The headlamp of a seabed crawler needs a pressure housing. Datum: centre of its back, z toward the beam, mm.

- Light engine: 57 diameter, 9 high plus its emitters, two M3 screws on a 44 circle. It gives off up to 20 W, which must reach the water.
- Glass: 74 diameter, 10 thick, held by a ring of 96 outside with four M4 screws on an 84 circle. They reach 8 into the housing.
- Connector: 7/16-20, 12.7 shank, in the middle of the back. Its 2 mm lead needs room for a loop of slack behind the engine.
- Mounting plate on the back: 26 hole, three M5 clearance holes on a 52 circle.
- The deck lies 52 below the axis.
- Depth 80 m, 8 bar, proof 10.
- 20 a year.

Heat and pressure both want solid metal behind the light engine. I turn the body from 6061-T6 in two chuckings and hard anodise it.

It is 46 mm long and 76 across, with a 96 mm flange at the mouth to match the ring. That leaves 4 mm over the deck. The well is 58 mm wide and 14 deep, and the engine screws flat onto its floor, so heat passes straight into the wall.

The floor is 32 mm thick. A pocket, 32 mm across and 14 deep, takes the lead's slack behind the engine. The 18 mm left behind it hold the connector's full 12.7 mm of thread, and the three blind M5 holes for the mounting plate stand outside the pocket.

An O-ring groove in the mouth, 4 wide and 2.3 deep on a 67 mm circle, lies under the glass. The sea presses the glass onto it. The ring's M4 threads lie outside the seal, so they run right through the 12 mm flange.

The model, in build123d:

```python
"""Lamp body. Its back is at z = 0."""

import math
from build123d import *

SMALL_PORT, LARGE_PORT = 11.11, 15.88  # 7/16-20 and 5/8-18 UNF, for wet-mate bulkhead connectors
THREAD_PITCH = {3: 0.5, 4: 0.7, 5: 0.8, 6: 1, 8: 1.25, 10: 1.5, 12: 1.75, SMALL_PORT: 1.27, LARGE_PORT: 1.41}
GROOVE_W = 4
GROOVE_DEPTH = 2.3
LAMP_BORE = 58
LAMP_BODY_D = 76
LAMP_L = 46
LAMP_WELL = 14
LAMP_PCD = 52
LAMP_POCKET = (32, 14)  # for the slack of the lamp's lead
DOWN = (Align.CENTER, Align.CENTER, Align.MAX)
Z = Vector(0, 0, 1)


def at(origin, z=Z, x=None):
    """The place whose z axis points along z."""
    return Location(Plane(origin, z_dir=z) if x is None else Plane(origin, x_dir=x, z_dir=z))


def ring(pcd, count, start=0):
    return [(pcd / 2 * math.cos(a), pcd / 2 * math.sin(a)) for a in (math.radians(start + 360 * k / count) for k in range(count))]


def level(points, z, way=Z):
    return [at((x, y, z), way) for x, y in points]


def drilled(places, d, depth):
    with Locations(*places):
        Cylinder(d / 2, depth, align=DOWN, mode=Mode.SUBTRACT)


def tap_drill(size):
    return round(size - THREAD_PITCH[size], 1)


def tapped(places, size, depth):
    """Blind threads, with the tap drill two pitches deeper."""
    drilled(places, size, depth)
    drilled(places, tap_drill(size), depth + 2 * THREAD_PITCH[size])


def turned(*profile):
    """Revolves (diameter, z) corners about z."""
    with BuildSketch(Plane.XZ) as section:
        Polygon(*[(d / 2, z) for d, z in profile], align=None)
    revolve(section.sketch, Axis.Z)


def face_groove(mean_d, z):
    with BuildSketch(Plane.XY.offset(z)) as groove:
        Circle((mean_d + GROOVE_W) / 2)
        Circle((mean_d - GROOVE_W) / 2, mode=Mode.SUBTRACT)
    extrude(groove.sketch, -GROOVE_DEPTH, mode=Mode.SUBTRACT)


def mouth_d(bore):
    return bore + 38


def port_holes(bore, count, start=90):
    return ring(bore + 26, count, start)


LED_SCREWS = ring(44, 2)

floor = LAMP_L - LAMP_WELL
with BuildPart() as body:
    turned((0, 0), (LAMP_BODY_D - 2, 0), (LAMP_BODY_D, 1), (LAMP_BODY_D, LAMP_L - 12), (mouth_d(LAMP_BORE), LAMP_L - 12), (mouth_d(LAMP_BORE), LAMP_L), (LAMP_BORE, LAMP_L), (LAMP_BORE, floor), (0, floor))
    drilled([Pos(0, 0, floor)], *LAMP_POCKET)
    face_groove(LAMP_BORE + 9, LAMP_L)
    drilled(level(port_holes(LAMP_BORE, 4), LAMP_L), 4, 12)
    tapped(level(LED_SCREWS, floor), 3, 7)
    drilled([at((0, 0, 0), -Z)], SMALL_PORT, floor)
    tapped(level(ring(LAMP_PCD, 3, 60), 0, -Z), 5, 12)

result = body.part
```
